- Encloses the two aiming servos on top of a ball launcher's head.
- Datum: the pan servo's axis at the top face of a 3 mm aluminium frame; x ahead, z up.
- Pan servo: with its screws from x -38.4 to 18.2, 20 wide, up to z 37.2.
- Tilt servo, its bracket and moving horn: up to z 51.2, ahead to x 34, from y -20.6 to 17.5.
- Frame: 2.7 mm holes at (6, ±25.2) and (32, ±25.2), reached from below, for 2.2 x 9.5 mm tapping screws.
- Two 2.4 mm leads run out to the rear, side by side at y 0, z 25.
- A hood surrounds the front part up to z 6. Its opening ends at x 38.5 and is at least 59.6 wide.
- Can take a 60 N knock from a hand.
- Build rate: 1,000 a year.

The servos stand tall and narrow, but the screw holes lie 50.4 mm apart, outside them. So the cover has two steps: a tower 47.6 mm wide over the servos, and a ledge 59 mm wide and 14 mm high that holds four screw bosses. The ledge fits the hood's opening with about 0.3 mm to spare. The screws come up through the frame, so no heads show outside.

The tilt horn sets the front: it sweeps to x 34, and the inner face there is at about 35.7. The rear of the roof slopes down toward the lower pan servo.

The leads leave through a notch about 8 mm wide that is open at the bottom edge. The cover can be lowered over leads already in place, and the mould needs no slide.

ABS with a 2 mm wall should be tough enough for a part that guards but carries nothing. The tower's edges are rounded, which suits a place that hands knock against.

The model, in FreeCAD:

```python
"""Servo cover. The brief's datum, the pan servo's axis at the frame's top face, lies at x 52, y 0, z 46 here."""

import math

import FreeCAD as App
import Part
from FreeCAD import Vector

SIDES = (1, -1)  # toward +y, toward -y


def tan(degrees):
    return math.tan(math.radians(degrees))


DRAFT = 1
SHELL = 2
SPACER_Z = 58
FRAME_TOP = 46
TOP_COVER = [(10, FRAME_TOP), (14, 86), (48, 113.5), (89, 113.5), (90.2, FRAME_TOP)]  # side outline
TOP_COVER_HALF, LEDGE_HALF, LEDGE_TOP, LEDGE_REAR = 23.8, 29.5, 60, 52
TOP_COVER_SCREWS = [(x, s * 25.2) for x in (58, 84) for s in SIDES]


def outline(*points):
    """A closed wire through 3D points."""
    corners = [Vector(*p) for p in points]
    return Part.makePolygon(corners + corners[:1])


def slab(points, start, end):
    """Extrudes an outline of (y, z) points from start to end along x."""
    return Part.Face(outline(*((start, y, z) for y, z in points))).extrude(Vector(end - start, 0, 0))


def drafted(x0, x1, y0, y1, root, tip, draft=DRAFT):
    """A block that has these sizes at height root and narrows toward height tip."""
    inset = abs(tip - root) * tan(draft)
    return Part.makeLoft([outline((x0 + k, y0 + k, z), (x1 - k, y0 + k, z), (x1 - k, y1 - k, z), (x0 + k, y1 - k, z))
                          for z, k in ((root, 0), (tip, inset))], True, True)


def peg(x, y, r, root, tip, draft=DRAFT):
    """A round boss or pocket of radius r at height root that narrows toward height tip."""
    small = r - abs(tip - root) * tan(draft)
    r1, r2 = (r, small) if tip > root else (small, r)
    return Part.makeCone(r1, r2, abs(tip - root), Vector(x, y, min(root, tip)))


def mirrored(points):
    """An outline from its right half."""
    return [*points, *((-x, y) for x, y in reversed(points))]


LEADS_Z = SPACER_Z + 13  # height of the servos' leads


def top_cover_body(wall):
    """The cover over the two servos; with wall, the room in it."""
    points = [(TOP_COVER[0][0] - 0.8, FRAME_TOP - 8), *TOP_COVER[1:-1], (TOP_COVER[-1][0] + 0.14, FRAME_TOP - 8)]
    side = Part.Face(outline(*((x, -30, z) for x, z in points)))
    if wall:
        side = side.makeOffset2D(-wall, join=2)  # sharp corners
    tower = side.extrude(Vector(0, 60, 0))
    tower = tower.common(slab(mirrored([(TOP_COVER_HALF - wall, FRAME_TOP), (TOP_COVER_HALF - wall - 2.4, 120)]), 0, 99))
    tower = tower.removeSplitter()
    tower = tower.makeFillet(3.2 - wall, [e for e in tower.Edges if e.CenterOfMass.z > FRAME_TOP + 1])

    ledge = drafted(LEDGE_REAR + wall, TOP_COVER[-1][0] - 0.3 - wall, wall - LEDGE_HALF, LEDGE_HALF - wall, FRAME_TOP, LEDGE_TOP - wall, 1.5)
    # the two top edges along x
    ledge = ledge.makeFillet(4 - wall, [e for e in ledge.Edges
                                        if e.CenterOfMass.z > LEDGE_TOP - wall - 0.01 and abs(e.CenterOfMass.y) > 1])
    return tower.fuse(ledge).removeSplitter()


cover = top_cover_body(0).cut(top_cover_body(SHELL))
cover = cover.fuse([peg(x, y, 2.7, LEDGE_TOP - 1.4, FRAME_TOP) for x, y in TOP_COVER_SCREWS]).removeSplitter()
cover = cover.cut([peg(x, y, 0.92, FRAME_TOP, LEDGE_TOP - 4, 0.6) for x, y in TOP_COVER_SCREWS])
cover = cover.cut(slab(mirrored([(4.5, FRAME_TOP), (4, LEADS_Z + 3.5)]), 0, 16))  # the leads leave here

result = cover.removeSplitter()
Part.show(result)
```
